This is the starboard side of the instrument hold on a 6 m planing boat, where the straight topside turns in toward the bow. Coordinates are x from the transom, y from the centreline to starboard and z from the keel, on the inner face.

Aft it continues a flat side plate that flares 16 degrees. They meet on the line (3,200, 795, 632) to (2,967, 674, 211), and no knuckle may show there. Forward it meets the stem plate on the line (5,310, 533, 632) to (5,212, 482, 455). The hull flange lies on its top at z 632. The bottom plating closes its lower edge.

Bulkheads stand at x 3,195 and 5,260, and frames at 3,700, 4,200 and 4,700. Wave pressure is 15 kPa. All neighbours are welded aluminium, in salt water. Twelve a year.

A doubly curved plate would need a press tool or much hand work, and twelve a year don't pay for that. So I let the side follow one cylinder, which a plate roll can make from a flat laser-cut blank.

Its straight lines run parallel to the aft joint, leaning 29 degrees forward and 16 degrees out. The cylinder starts tangent to the flat side, so the joint shows no knuckle. An inside radius of 7.26 m brings it to the stem plate's corner after 15 degrees of arc.

The material is 5052-H32, 4.76 mm thick. The largest field is about 502 x 438 mm. Taken as flat and clamped it sees 0.36 x 0.015 x 438² / 4.76² = 46 MPa. That peak lies along the welded edges, where 5052 is only sure to keep its annealed yield of 65 MPa. At the neighbours' 3.42 mm it would be 89 MPa, which is 24 MPa over, and at 3.04 mm 112 MPa.

The extra 1.34 mm goes outward, so the frames and bulkheads fit inside. Both ends are bevelled on the outside to the neighbours' 3.42 mm, at 1 in 20 over some 26 mm. That turns the surface by less than 3 degrees, and filler under the paint fairs it, so no knuckle shows. The bevels spare the stressed edges: the aft one lies behind the bulkhead but for its top 60 mm, in the field's corner, and at the stem the side is less than 200 mm high. The first boat gets a strain gauge at the largest field's edge, where the 46 MPa peak lies. The plate is painted after welding.

The model, in FreeCAD:

```python
"""Side fore.

The boat's y runs to port here, so starboard is negative. The finished plate lies in its own axes: the origin is the top of
the aft joint, z runs up along that joint, x forward in the plane of the flat side, and y inboard.
"""

import math

import FreeCAD as App
import Part
from FreeCAD import Vector

SIDE_T = 3.42  # of the plates that it meets at both ends
SIDE_FORE_T = 4.76
BEVEL = 20  # run to rise, where the ends thin down to SIDE_T
DECK_FLANGE_T = 6.35
HEAVY_T = 9.53
SHEER_Z = 650
SPACER_T = 2
SEAL_Z = SHEER_Z - DECK_FLANGE_T - SPACER_T
HULL_TOP = SEAL_Z - HEAVY_T
PARALLEL_X = 3200
KEEL_Z = 5
DEADRISE = 17
SIDE_Y = 795
SIDE_FLARE = 16
STEM_RAKE = 29
SIDE_TURN = (5310, -533)
FOREFOOT_X = 3600
FOREFOOT_END = (5760, 0, 425)
FOREFOOT_SWEEP = 0.5

UP = Vector(0, 0, 1)


def tan(degrees):
    return math.tan(math.radians(degrees))


def facet(point, normal):
    """Axes at point with z along normal and x as near forward as possible."""
    normal, along = Vector(*normal), Vector(1, 0, 0)
    return App.Placement(Vector(*point), App.Rotation(along, normal.cross(along), normal, "ZXY"))


def arc_radius(axes, point):
    """Of the arc that leaves the origin of axes along their x and passes the point."""
    p = axes.inverse().multVec(Vector(*point))
    return (p.x**2 + p.y**2) / (2 * abs(p.y))


def way_out(point, way, centre_y, radius):
    """How many times way leads from point out of the cylinder that stands on (0, centre_y)."""
    x, y = point.x, point.y - centre_y
    a = way.x**2 + way.y**2
    b = x * way.x + y * way.y
    c = x**2 + y**2 - radius**2
    return (-b + math.sqrt(b**2 - a * c)) / a


SIDE_AXES = facet((PARALLEL_X, -SIDE_Y, HULL_TOP), (tan(STEM_RAKE), -tan(SIDE_FLARE), 1))
BOTTOM_AXES = facet((FOREFOOT_X, 0, KEEL_Z), (-FOREFOOT_SWEEP, -1, tan(DEADRISE)))
SIDE_TO_BOTTOM = BOTTOM_AXES.inverse().multiply(SIDE_AXES)

side_end = (*SIDE_TURN, HULL_TOP)
side_radius = arc_radius(SIDE_AXES, side_end)
bottom_radius = arc_radius(BOTTOM_AXES, FOREFOOT_END)
end = SIDE_AXES.inverse().multVec(Vector(*side_end))
turn = 2 * math.atan2(end.y, end.x)


def on_side(angle, out=0, z=0):
    """A point on the rolled side, or outside it by out."""
    r = side_radius + out
    return Vector(r * math.sin(angle), side_radius - r * math.cos(angle), z)


def angle_of(point):
    return math.atan2(point.x, side_radius - point.y)


def top_z(angle):
    """Where the side reaches HULL_TOP."""
    return (HULL_TOP - SIDE_AXES.multVec(on_side(angle)).z) / SIDE_AXES.Rotation.multVec(UP).z


def flat_bottom_z(angle):
    """Where the side meets the flat part of the bottom."""
    return -SIDE_TO_BOTTOM.multVec(on_side(angle)).y / SIDE_TO_BOTTOM.Rotation.multVec(UP).y


def rolled_bottom_z(angle):
    """Where the side meets the rolled part of the bottom."""
    down = SIDE_TO_BOTTOM.Rotation.multVec(Vector(0, 0, -1))
    return -way_out(SIDE_TO_BOTTOM.multVec(on_side(angle)), down, bottom_radius, bottom_radius)


def trimmer(height, start, stop, depth):
    """A body from the edge of the plate, square to its surface, on through depth."""
    angles = [start + (stop - start) * i / 60 for i in range(61)]
    edges = []
    for out in (-20, 20):
        curve = Part.BSplineCurve()
        curve.interpolate([on_side(a, out, height(a)) for a in angles])
        edges.append(curve.toShape())
    strip = Part.makeRuledSurface(edges[0], edges[1])
    return Part.makeSolid(strip.extrude(Vector(0, 0, depth)).Shells[0])


# The section of the plate, with bevels that thin both ends to their neighbours on the outside
bevel_start, bevel_way = on_side(0, SIDE_T), Vector(BEVEL, -1, 0)
bevel_end = bevel_start + bevel_way * way_out(bevel_start, bevel_way, side_radius, side_radius + SIDE_FORE_T)
bevel = angle_of(bevel_end)

z0, z1 = -600, 1000
inner = [on_side(a, 0, z0) for a in (0, turn / 2, turn)]
outer = [on_side(a, SIDE_FORE_T, z0) for a in (turn - bevel, turn / 2, bevel)]
fore_corner = on_side(turn, SIDE_T, z0)
aft_corner = on_side(0, SIDE_T, z0)
section = Part.Wire([
    Part.Arc(*inner).toShape(),
    Part.makeLine(inner[2], fore_corner),
    Part.makeLine(fore_corner, outer[0]),
    Part.Arc(*outer).toShape(),
    Part.makeLine(outer[2], aft_corner),
    Part.makeLine(aft_corner, inner[0]),
])
plate = Part.Face(section).extrude(Vector(0, 0, z1 - z0))

# The bottom starts to curve along a straight line, which meets the side here
bottom_to_side = SIDE_TO_BOTTOM.inverse()
seam_start, seam_way = bottom_to_side.Base, bottom_to_side.Rotation.multVec(UP)
seam = angle_of(seam_start + seam_way * way_out(seam_start, seam_way, side_radius, side_radius))

margin = 0.01  # radians past both ends
above = trimmer(top_z, -margin, turn + margin, 2000)
below = trimmer(flat_bottom_z, -margin, seam, -2000).fuse(trimmer(rolled_bottom_z, seam, turn + margin, -2000))

result = plate.cut(above).cut(below)
Part.show(result)
```
